A flat sensor lead, 2 x 0.2 mm, crosses a joint that swings 200°. It lies coiled between a turning spool and this fixed part, which must contain it.

Datum: joint axis; z = 0 on the housing's floor; 0° along +x.

- Housing: bore 24 mm. Its floor is open inside 19 mm, where a locknut turns just below z 0.
- Spool: neck 10.2 mm, core 12 mm, lid 19.4 mm from z 5.9 to 7.5.
- Clamp collar on the spool: 18 mm across, to z 16.5. Its screw's head stands out to a radius of 10.9 mm, but never in the sector from 170° to 282°.
- Plate above: underside z 17.5, with a notch 3.6 wide and 4 deep at 270°. The lead leaves there, and the plate must keep this part down and from turning.
- The lead's outer end is pinched by a rubber pad, 3 x 3 x 0.8 mm.
- Coil: 131 mm long, 2.3 to 2.8 turns.
- 120 a year.

The lead must not climb out of its coil or meet the clamp screw. I want a shallow cup with an inward ledge, a pinching lip and a tall wall on one side only. That is awkward to mill and simple to sinter, so it is PA12, with a 1 mm wall round the coil and gaps of 0.2 mm where it fits and 0.5 mm where things turn.

The cup is 23.6 mm across. Its chamber is 3.8 mm high for the 2 mm lead and reaches a radius of 10.8 mm. The ledge above ends 0.5 mm from the spool's lid, and the two together close the chamber.

The tall wall rises only between 170° and 282°, out of the screw's way. The plate keeps it down with 0.2 mm of play, and a 3.2 mm tongue in the plate's notch stops it turning. A groove 2.8 mm wide outside the wall lets the lead rise to the notch. The tongue's outer face lies 11.1 mm from the axis, level with the groove's floor. At 11.5 mm the groove would run up the tongue too and leave a rib 0.2 mm wide at each edge of it, too thin to sinter.

At -50° a lip stands off the wall by the pad's 0.8 mm, and the pad is glued behind it.

The part in build123d (millimetres):

```python
"""Lead cassette. A cup round the coil, which the spool's lid closes. The plate above holds its tall wall down, and clocks it by the tongue. The housing's floor lies at z = 28.5 here."""

from build123d import *

LEAD_IN = 0.5
SWIVEL_BODY_H = 34.5
SWIVEL_SPIGOT_H = 17.5
SWIVEL_ROOM_D = 24
SWIVEL_ROOM_Z = 28.5
SHAFT_NECK_D = 8
SHAFT_TOP = 45
CLAMP_H = 9
GEAR_PLATE_T = 6
LEAD_NOTCH = (3.6, 4)
FLAT_LEAD_T, FLAT_LEAD_Z = 0.2, 32.5  # it lies like a clock spring between a spool on the neck and a cassette in the housing
PRINT_FIT, PRINT_GAP, PRINT_WALL = 0.2, 0.5, 1  # where printed pieces are pushed on, and where they run
SPOOL_LID_D = 19.4
COIL_H = 3.8
PAD, PAD_T, SPOOL_PAD_AT, CASSETTE_PAD_R, CASSETTE_PAD_ANGLE = 3, 0.8, (2, 5.2), 10.2, -50  # a rubber pad, wedged behind a lip and glued to it, pinches each end of the coil
GUARD_FROM, GUARD_TO, RISER_R, RISER_W = 170, 282, 11.5, 2.8  # the cassette's tall wall and the lead's way behind it, where the clamp screw never comes
ABOVE = (Align.CENTER, Align.CENTER, Align.MIN)
GEARHEAD_Z = SWIVEL_BODY_H + SWIVEL_SPIGOT_H
CLAMP_Z = SHAFT_TOP - CLAMP_H
COIL_FLOOR, COIL_ROOF = FLAT_LEAD_Z - COIL_H / 2, FLAT_LEAD_Z + COIL_H / 2
PAD_PLACES = [Rot(0, 0, CASSETTE_PAD_ANGLE - 90) * Pos(0, CASSETTE_PAD_R, FLAT_LEAD_Z), Pos(*SPOOL_PAD_AT, FLAT_LEAD_Z)]  # this part's pad, then the spool's


def section(points):
    """Half of a turned piece, from (radius, height) points."""
    with BuildSketch(Plane.XZ) as half:
        Polygon(*points, align=None)
    return half.sketch


def block(left, right, front, back, bottom, top, mode=Mode.ADD):
    with Locations((left, front, bottom)):
        Box(right - left, back - front, top - bottom, align=(Align.MIN,) * 3, mode=mode)


def shaft_end(d, z, way):
    """A chamfered end at height z, in the order that rises; way is 1 at the top."""
    return [(d / 2, z - way * LEAD_IN), (d / 2 - LEAD_IN, z)][::way]


outer, rim, eye = SWIVEL_ROOM_D / 2 - PRINT_FIT, SPOOL_LID_D / 2 + PRINT_GAP, (SHAFT_NECK_D + PRINT_FIT) / 2 + PRINT_WALL + PRINT_GAP
wall, under, top, tongue = outer - PRINT_WALL, SWIVEL_ROOM_Z + PRINT_GAP, GEARHEAD_Z - GEAR_PLATE_T - PRINT_FIT, LEAD_NOTCH[0] / 2 - PRINT_FIT
with BuildPart() as cassette:
    revolve(section([(eye, under), (rim, under), (rim, SWIVEL_ROOM_Z), *shaft_end(2 * outer, SWIVEL_ROOM_Z, -1), (outer, CLAMP_Z), (rim, CLAMP_Z), (rim, COIL_ROOF), (wall, COIL_ROOF), (wall, COIL_FLOOR), (eye, COIL_FLOOR)]), Axis.Z)
    revolve(section([(rim, CLAMP_Z), (outer, CLAMP_Z), (outer, top), (rim, top)]).rotate(Axis.Z, GUARD_FROM), Axis.Z, GUARD_TO - GUARD_FROM)
    block(-tongue, tongue, 2 * FLAT_LEAD_T - RISER_R, -rim, top, top + GEAR_PLATE_T / 2)  # level with the floor of the groove below
    block(-RISER_W / 2, RISER_W / 2, -SWIVEL_ROOM_D, 2 * FLAT_LEAD_T - RISER_R, COIL_FLOOR, GEARHEAD_Z, Mode.SUBTRACT)  # the lead rises between this groove and the housing
    block(-RISER_W / 2, 1.5 * RISER_W, -SWIVEL_ROOM_D, -CASSETTE_PAD_R + PRINT_WALL, COIL_FLOOR, COIL_ROOF, Mode.SUBTRACT)  # and comes out to it here
    with Locations(PAD_PLACES[0] * Pos(0, 0, -COIL_H / 2)):
        Box(PAD, 2 * PRINT_WALL + PAD_T, COIL_H - PRINT_GAP, align=ABOVE)  # the lip, and a flat on the wall
        Box(PAD + 2 * PRINT_GAP, PAD_T, 2 * COIL_H, align=ABOVE, mode=Mode.SUBTRACT)

result = cassette.part
```
